In a robot's forearm a toothed belt drives a hollow shaft, and a second tube runs through it at its own speed. This wheel joins the belt to the hollow shaft. Distances run rearward from the inner ring of the shaft's 40 × 62 bearing, against which the wheel rests. The hollow shaft, 40.01 outside and 32 inside, ends at 21. The inner tube, 25 across, is carried there by a 25 × 37 × 7 ball bearing from 21 to 28, which this wheel must hold. Another pulley begins at 33. The belt has 8 mm pitch, is 12 wide and centred at 23; the drive is 1:1 from a motor wheel with 26 grooves, which guides the belt's rear edge. Torque is 3.7 N m, 11 at peak, at up to 4350 rpm. Yearly need: 400.

One turned piece in C45 does three jobs. The belt face has 26 milled grooves for a 1:1 drive, is 64.8 across and 14.2 wide, and has a 72 mm rim on its front side only, because the motor's wheel guards the other edge.

In front of the rim a 47 mm hub runs on to the shaft bearing, 31 mm in all. That leaves 2 mm to the next pulley. A key would cut into the hollow shaft's 4 mm wall, so I use a press fit instead: a 39.93 bore over 21 mm of shaft. The 0.08 mm of grip gives about 39 MPa, and with friction of 0.1 it holds 39 × 2640 mm² × 0.1 × 20 mm, about 200 N m against 11.

Behind the shaft's end a 37.02 seat, 7 deep, takes the inner tube's bearing in retaining compound. A lip of 33 mm bore and 3 mm thickness backs its outer ring and clears the tube.

The part in build123d (millimetres):

```python
"""Hub pulley. Its z runs forward from the wheel's rear face, which lies 31 behind the inner ring of the shaft's bearing."""

import math
from collections import namedtuple
from functools import cache
from build123d import *

FOREARM = 820
STOCK = 3
PITCH = {3: 0.5, 4: 0.7, 5: 0.8, 6: 1, 8: 1.25, 10: 1.5, 12: 1.75, 16: 2, 20: 2.5}
SEAT = 0.01
SNUG = 0.02
LARGE_PRESS = 0.08
BONDED = 0.02
Motor = namedtuple("Motor", "side flange body length pilot opening circle screw shaft shaft_length key plug stator sockets")  # stator: bore and outside
WRIST_MOTOR = Motor(126, 12, 160, 182, 110, 89, 130, 8, 19, 50, 6, 17, (57, 91), ((-18, 67, 122), (18, 67, 160)))
BULKHEAD_X = -158
REAR_BELTS_X = {"A5": -207, "A4": -189}
A4_SEAT = -428
IDLER_LIP = (38, 2)
BELT_PITCH = 8
PULLEY_TEETH = 26
PULLEY_FACE = 14.2
PULLEY_L = 16
PULLEY_RIM = 72
GROOVE_D = 5.2
GROOVE_DEPTH = 3.6
TIP_R = 0.8
PITCH_R = BELT_PITCH * PULLEY_TEETH / (2 * math.pi)
PULLEY_R = round(PITCH_R - 0.7, 1)
SET_SCREW, SET_SCREW_ANGLE = (4, 10), 90 + 7 * 360 / PULLEY_TEETH  # in the groove opposite the key
SHAFT_D = 12
TUBE_D = 25
KEY = 4
A4_TUBE_D = 40
BEARINGS = {"6001": (12, 28, 8), "6005": (25, 47, 12), "6805": (25, 37, 7), "6903": (17, 30, 7), "6908": (40, 62, 12), "6812": (60, 78, 10), "6824": (120, 150, 16),
            "6905": (25, 42, 9), "HK1210": (12, 16, 10)}
WAYS = {"+X": (1, 0, 0), "-X": (-1, 0, 0), "+Y": (0, 1, 0), "-Y": (0, -1, 0), "+Z": (0, 0, 1), "-Z": (0, 0, -1)}


def facing(way, x=0, y=0, z=0):
    """A frame at x, y, z whose z looks that way; its x is the part's x, or the part's y if it looks along x."""
    return Plane((x, y, z), x_dir=(0, 1, 0) if way[1] == "X" else (1, 0, 0), z_dir=WAYS[way]).location


def polar(r, angle):
    return r * math.cos(math.radians(angle)), r * math.sin(math.radians(angle))


def outline(corners):
    """A polygon through (u, v) or (u, v, corner radius)."""
    with BuildSketch() as sketch:
        with BuildLine():
            Polyline([c[:2] for c in corners], close=True)
        make_face()
        for u, v, radius in (c for c in corners if len(c) > 2):
            fillet(sketch.vertices().sort_by_distance((u, v, 0))[0], radius)
    face = sketch.face()
    return face if face.normal_at().Z > 0 else -face


def turned(profile, at=Location()):
    """A solid of revolution about the frame's z, through (radius, z) or (radius, z, corner radius)."""
    with BuildPart() as piece:
        revolve(Plane.XZ * outline(profile), Axis.Z)
    return at * piece.solid()


def oblong(width, height, radius):
    return outline([(u * width / 2, v * height / 2, radius) for u, v in ((-1, -1), (1, -1), (1, 1), (-1, 1))])


def block(x0, x1, y0, y1, z0, z1):
    return Solid.make_box(x1 - x0, y1 - y0, z1 - z0, Plane((x0, y0, z0)))


def radial(r, angle, z):
    return Rot(0, 0, angle) * facing("+X", r, 0, z)


POINT, JIG_POINT = (math.tan(math.radians(90 - angle / 2)) / 2 for angle in (140, 118))  # length of a drill's point, in diameters
Recess = namedtuple("Recess", "name at d depth above core lead boss", defaults=(0, STOCK + 1, 0, 0, 0))  # core: cast hole; boss: spigot left standing
Flat = namedtuple("Flat", "name at width height above", defaults=(STOCK + 1,))
Drilled = namedtuple("Drilled", "name at d depth above reamed sink point", defaults=(0, False, 0, POINT))
Tapped = namedtuple("Tapped", "name at d depth above pitch through", defaults=(0, 0, 0))  # through: depth of a tap drill that runs on
Arched = namedtuple("Arched", "name at radius half d depth")  # a groove with round ends, half degrees to each side of the frame's x
Channel = namedtuple("Channel", "name at length d depth")  # a straight one along the frame's x, its length between the centres of its ends
DowelSlot = namedtuple("DowelSlot", Channel._fields)  # the same, with both flanks finished to fit a pin


def tap_drill(hole):
    """Diameter and depth of the drill under a thread."""
    pitch = hole.pitch or PITCH[hole.d]
    return round(hole.d - pitch + 0.001, 1), hole.through or hole.depth + 3 * pitch


def removed(f):
    """The metal that a feature takes away."""
    if isinstance(f, Flat):
        return f.at * Solid.extrude(oblong(f.width, f.height, 10), (0, 0, f.above))
    if isinstance(f, Arched):
        with BuildPart() as groove:
            with BuildSketch(Plane.XY.offset(-f.depth)):
                SlotArc(Edge.make_three_point_arc(*[polar(f.radius, a) for a in (-f.half, 0, f.half)]), f.d)
            extrude(amount=f.depth + 1)
        return f.at * groove.part
    if isinstance(f, (Channel, DowelSlot)):
        with BuildPart() as groove:
            with BuildSketch(Plane.XY.offset(-f.depth)):
                SlotCenterToCenter(f.length, f.d)
            extrude(amount=f.depth + 1)
        return f.at * groove.part
    r = f.d / 2
    if isinstance(f, Recess):
        mouth = [(r, -f.lead), (r + f.lead, 0), (r + f.lead, f.above)] if f.lead else [(r, f.above)]
        return turned([(f.boss / 2, -f.depth), (r, -f.depth), *mouth, (f.boss / 2, f.above)], f.at)
    top = f.above + 0.01
    if isinstance(f, Drilled):
        mouth = [(r, r - f.sink / 2), (f.sink / 2 + top, top)] if f.sink else [(r, top)]
        return turned([(0, -f.depth - f.point * f.d), (r, -f.depth), *mouth, (0, top)], f.at)
    d, deep = tap_drill(f)
    return turned([(0, -deep - (POINT if f.d < 16 else JIG_POINT) * d), (d / 2, -deep), (d / 2, -f.depth), (r, -f.depth), (r, top), (0, top)], f.at)


def machine(features):
    """Cuts the features out of the part being built: faces and seats first, then holes."""
    for kinds in ((Flat, Recess), (Drilled, Tapped, Arched, Channel, DowelSlot)):
        if cuts := [removed(f) for f in features if isinstance(f, kinds)]:
            add(cuts, mode=Mode.SUBTRACT, clean=False)


def bearing_seat(name, play=-SNUG):
    """Diameter and depth of the seat for an outer ring."""
    return BEARINGS[name][1] + play, BEARINGS[name][2]


def stepped(outside, inside=(), edge=0.5):
    """A turned profile from steps (diameter, from, to) or cones (diameter, from, to, diameter at the end), with a lead-in on each outer corner."""
    def run(steps):
        return [p for s in steps for p in ((s[0] / 2, s[1]), (s[-1 if len(s) > 3 else 0] / 2, s[2]))]
    ring = run(outside) + (run(inside)[::-1] or [(0, outside[-1][2]), (0, outside[0][1])])
    ring = [Vector(*p) for p, q in zip(ring, ring[1:] + ring[:1]) if p != q]
    profile = []
    for a, b, c in zip(ring[-1:] + ring[:-1], ring, ring[1:] + ring[:1]):
        come, go = (b - a).normalized(), (c - b).normalized()
        sharp = come.cross(go).Z > 0.99 and b.X > 0 and min((b - a).length, (c - b).length) > 2.5 * edge
        profile += [b - come * edge, b + go * edge] if sharp else [b]
    return [(round(p.X, 3), round(p.Y, 3)) for p in profile]


def keyway(width, reach, z0, z1):
    return block(0, reach, -width / 2, width / 2, z0, z1)


A4_PULLEY_L, HUB_LIP = BULKHEAD_X - REAR_BELTS_X["A4"], 3
A4_TUBE_X = (REAR_BELTS_X["A4"] + HUB_LIP + BEARINGS["6805"][2], BULKHEAD_X + BEARINGS["6908"][2], FOREARM + A4_SEAT - 2)
PULLEY_BLANK, HUB_SEAT = [(2 * PULLEY_R, 0, PULLEY_FACE), (PULLEY_RIM, PULLEY_FACE, PULLEY_L)], A4_TUBE_X[0] - REAR_BELTS_X["A4"]
PULLEYS = {"motor": (stepped(PULLEY_BLANK, [(WRIST_MOTOR.shaft, 0, PULLEY_L)]), (WRIST_MOTOR.key, WRIST_MOTOR.shaft / 2 + 2.8)),
           "tube": (stepped(PULLEY_BLANK, [(TUBE_D, 0, PULLEY_L)]), (KEY, TUBE_D / 2 + 1.8)),
           "shaft": (stepped(PULLEY_BLANK, [(SHAFT_D, 0, PULLEY_L)]), (KEY, SHAFT_D / 2 + 1.8)),
           "hub": (stepped([*PULLEY_BLANK, (47, PULLEY_L, A4_PULLEY_L)],
                           [(33, 0, HUB_LIP), (bearing_seat("6805", BONDED)[0], HUB_LIP, HUB_SEAT), (A4_TUBE_D + SEAT - LARGE_PRESS, HUB_SEAT, A4_PULLEY_L)]), None),
           "idler": (stepped(PULLEY_BLANK, [(IDLER_LIP[0], 0, IDLER_LIP[1]), (bearing_seat("6905", -SEAT)[0], IDLER_LIP[1], PULLEY_L)]), None)}
PULLEY_BORES = {"motor": WRIST_MOTOR.shaft, "tube": TUBE_D, "shaft": SHAFT_D}


def set_screw_hole(kind):
    depth = PULLEY_R - PULLEY_BORES[kind] / 2 + 2
    return Tapped("set screw thread", radial(PULLEY_R, SET_SCREW_ANGLE, PULLEY_L / 2), SET_SCREW[0], depth, through=depth + 1.5)


def groove_tip():
    """The middle of the arc that rounds a tooth beside the groove on +y, and where it runs into the pulley's outside."""
    x = GROOVE_D / 2 + TIP_R
    middle = Vector(x, math.sqrt((PULLEY_R - TIP_R) ** 2 - x ** 2))
    return middle, middle.normalized() * PULLEY_R


def belt_groove():
    (middle, out), r, root = groove_tip(), GROOVE_D / 2, PULLEY_R - GROOVE_DEPTH + GROOVE_D / 2
    with BuildSketch() as groove:
        with BuildLine():
            ThreePointArc((-r, root), (0, root - r), (r, root))
            for side in (-1, 1):
                Line((side * r, root), (side * r, middle.Y))
                TangentArc((side * r, middle.Y), (side * out.X, out.Y), tangent=(0, 1))
                Polyline((side * out.X, out.Y), (side * out.X, PULLEY_R + 1), (0, PULLEY_R + 1))
        make_face()
    return groove.face()


@cache
def pulley(kind):
    (profile, key), groove = PULLEYS[kind], belt_groove()
    with BuildPart() as wheel:
        add(turned(profile))
        with BuildSketch():
            with PolarLocations(0, PULLEY_TEETH):
                add(groove)
        extrude(amount=PULLEY_FACE, mode=Mode.SUBTRACT)
        if key:
            add(keyway(*key, 0, PULLEY_L), mode=Mode.SUBTRACT)
            machine([set_screw_hole(kind)])
    return wheel.part


result = pulley('hub')
```
